This closes one long side of a battery box on a boat's deck. Each box needs two, and 24 are made a year.

- The box's floor and end walls are one folded U of 2 mm aluminium sheet: 670 mm long and 376 mm high outside, 286 mm wide, with an outside bend radius of 4 mm. The side is welded to its edges and must be watertight.
- The lid's skirt is 296 mm wide inside and slips down over the box.
- A latch sits on the outside at mid-length, held by two M4 screws 72 and 88 mm below the rim. With the batteries in, nobody can hold a nut inside.
- The batteries are bolted through the floor, so the side carries only the latch's pull.
- Rain and salt spray.

With the batteries held by the floor, this is a cover that must weld cleanly and hold a latch. I cut it by laser from 2 mm 5052, the same thickness as the U, so both edges melt alike.

The outline is 670 x 376 mm, flush with the U. Its two lower corners have a 4 mm radius that follows the bend, so the weld runs round without a gap to fill. Laid on the edges of the U, two sides make the box 290 mm wide, which leaves the lid 3 mm on each side.

An M4 thread cut in 2 mm of sheet would have fewer than three turns. The latch holes are therefore 5.4 mm, for self-clinching nuts pressed in from inside. Water could creep in along their threads, so the latch and its screws are bedded in marine sealant. No bends are needed, and the part is the same for left and right.

CAD program (build123d, mm):

```python
"""Battery box side, laid flat: x = 0 is mid-length, y = 0 the lower edge, and the rim is at y = BOX_H."""

from build123d import *

BOX_L = 670
BOX_T = 2
BOX_H = 376
LATCH_DOWN = (72, 88)
CLINCH_HOLE = 5.4  # for M4 self-clinching nuts inside the walls


def holes(places, d):
    """Takes round holes out of the sketch in hand."""
    with Locations(*places):
        Circle(d / 2, mode=Mode.SUBTRACT)


def rounded_outline(corners):
    """A face through corners (x, y) or (x, y, radius)."""
    face = Face(Wire.make_polygon([c[:2] for c in corners]))
    for c in corners:
        if len(c) > 2:
            face = face.fillet_2d(c[2], [face.vertices().sort_by_distance((c[0], c[1], 0))[0]])
    return face if face.normal_at().Z > 0 else -face


def plate(corners, t, *bores):
    """A flat plate on z = 0, with bores given as (places, diameter)."""
    with BuildPart() as part:
        with BuildSketch():
            add(rounded_outline(corners))
            for places, d in bores:
                holes(places, d)
        extrude(amount=t)
    return part.part


def make_box_side(high, *more):
    corners = [(-BOX_L / 2, 0, 2 * BOX_T), (BOX_L / 2, 0, 2 * BOX_T), (BOX_L / 2, high), (-BOX_L / 2, high)]
    return plate(corners, BOX_T, ([(0, high - down) for down in LATCH_DOWN], CLINCH_HOLE), *more)


result = make_box_side(BOX_H)
```
